- Links a damper's rod to the car's body, keeps road noise out and lets the strut tilt a little.
- It works in a steel cup 26 mm deep, 65.6 mm across at the floor and 67.4 mm at the top, with a 3.5 mm corner radius. Its mouth is rounded outward at 6.5 mm. The floor has a 32 mm hole. A flat cover with a 40 mm hole closes the cup.
- The rod is fast in a steel disc, 50 x 5 mm, that floats at mid-depth. The rod, 25 mm across, lies below it. Above it is a nut with a 30 mm flange, which a socket must reach.
- Down: 2.1 kN when the strut hangs free. Up: about 0.8 kN at a damper speed of 0.3 m/s, and over 4 kN in a blow of 3 m/s. Sideways: 2.4 kN in hard braking.
- No rattle may develop as it ages.
- -40 to 80 °C; 100,000 a year.

Natural rubber suits a small part that flexes all its life, and moulding it round the steel disc, coated with a bonding agent first, bonds the two, so nothing can shift or knock.

The block is 29 mm tall for a 26 mm cup. Of that, 24 mm is rubber, so closing the cover squeezes it by an eighth and keeps both faces loaded as it settles. Below the cup's rounded mouth, the outside is about 0.4 mm oversize on the radius for the same reason.

Below the disc the rubber bears from 36 to 50 mm across at its narrowest, or 946 mm², so the hanging load of 2.1 kN makes 2.2 MPa. Above, the bore widens to 40 mm and more, to let the socket in, and leaves 42 to 50 mm across at its narrowest, or 578 mm². The usual 0.8 kN makes 1.4 MPa there, but 4 kN in a blow makes 6.9 MPa, so this is the weaker side; its life under such blows is to be tested. Some 8 mm of rubber surrounds the disc's edge and takes the braking load; its stiffness and life are to be tested.

The bore and outside are tapered for the mould, and the lower edge is rounded to match the cup's corner.

The part in OpenSCAD (millimetres):

```openscad
// Mount rubber.

$fn = 96;

SHEET = 3;   // pressings: thickness
BEND_R = 5;  // pressings: radius at the middle of the sheet
CUP_DEPTH = 26;
CORE_D = 50;
CORE_T = 5;
RUBBER_BORE = 34;
RUBBER_H = CUP_DEPTH + 3;  // the cover squeezes the rubber by an eighth

low = (CORE_T - RUBBER_H) / 2;
bore = RUBBER_BORE / 2;
bottom_r = 33.2;
top_r = 34.2;

// Points of an arc about c, from angle a0 to a1
function arc(c, r, a0, a1, n = 24) =
    [for (i = [0:n]) let (a = a0 + (a1 - a0) * i / n) c + r * [cos(a), sin(a)]];

module rubber() {
    fillet_r = BEND_R - SHEET / 2;
    draft = atan((top_r - bottom_r) / RUBBER_H);
    setback = fillet_r * tan((90 - draft) / 2);  // from the sharp corner to the start of the arc

    rotate_extrude()
        difference() {
            polygon(concat(
                [[bore + 1, low]],
                arc([bottom_r - setback, low + fillet_r], fillet_r, -90, -draft),
                [[top_r, low + RUBBER_H], [bore + 4, low + RUBBER_H], [bore + 3, CORE_T], [bore, 0]]
            ));
            // seat of the core
            square([CORE_D / 2, CORE_T]);
        }
}

rubber();
```
